In an embroidery machine, two toothed belts pull the beam that carries the work. Design the piece that holds one belt down on its toothed block, so that the teeth cannot climb out. The belt is 15 mm wide and lies teeth down. Two M3 screws, 19 mm apart across the belt and centred on it, pass through this piece and the block into a shelf below. The shelf is 30 mm wide and 50 mm long along the belt. The table's underside is 12.9 mm above the belt's back, and the screw heads, 3 mm high, must clear it too. Each belt pulls with up to 90 N, reversing at every stitch. We need 600 a year.

A flat plate across the belt's back does the job, with a screw on each side. It is laser cut from S235 and zinc plated.

The plate is 29 mm across the belt, inside the 30 mm shelf, and 30 mm along it. Its two 3.4 mm holes stand 19 mm apart, which leaves the screws half a millimetre from each edge of the belt, so they also keep it in line.

Suppose the teeth lift with the whole 90 N at mid-span. The bending stress is 90 x 19 / 4 / (30 x 3² / 6) = 9.5 MPa, so 3 mm stays flat. With the screw heads the stack is 6 mm high, and 6.9 mm remain below the table. The corners are rounded to 2 mm.

CAD program (CadQuery, mm):

```python
"""Belt clamp."""

import cadquery as cq

CLAMP_PITCH = 19
CLAMP_T = 3
CLEARANCE = {2.5: 2.9, 3: 3.4, 4: 4.5, 5: 5.5, 6: 6.6, 8: 9, 10: 11, 12: 13.5}

result = (
    cq.Workplane("XY")
    .box(29, 30, CLAMP_T, centered=(True, True, False))
    .edges("|Z")
    .fillet(2)
    .cut(
        cq.Workplane("XY")
        .rarray(CLAMP_PITCH, 1, 2, 1)
        .circle(CLEARANCE[3] / 2)
        .extrude(CLAMP_T)
    )
)
```
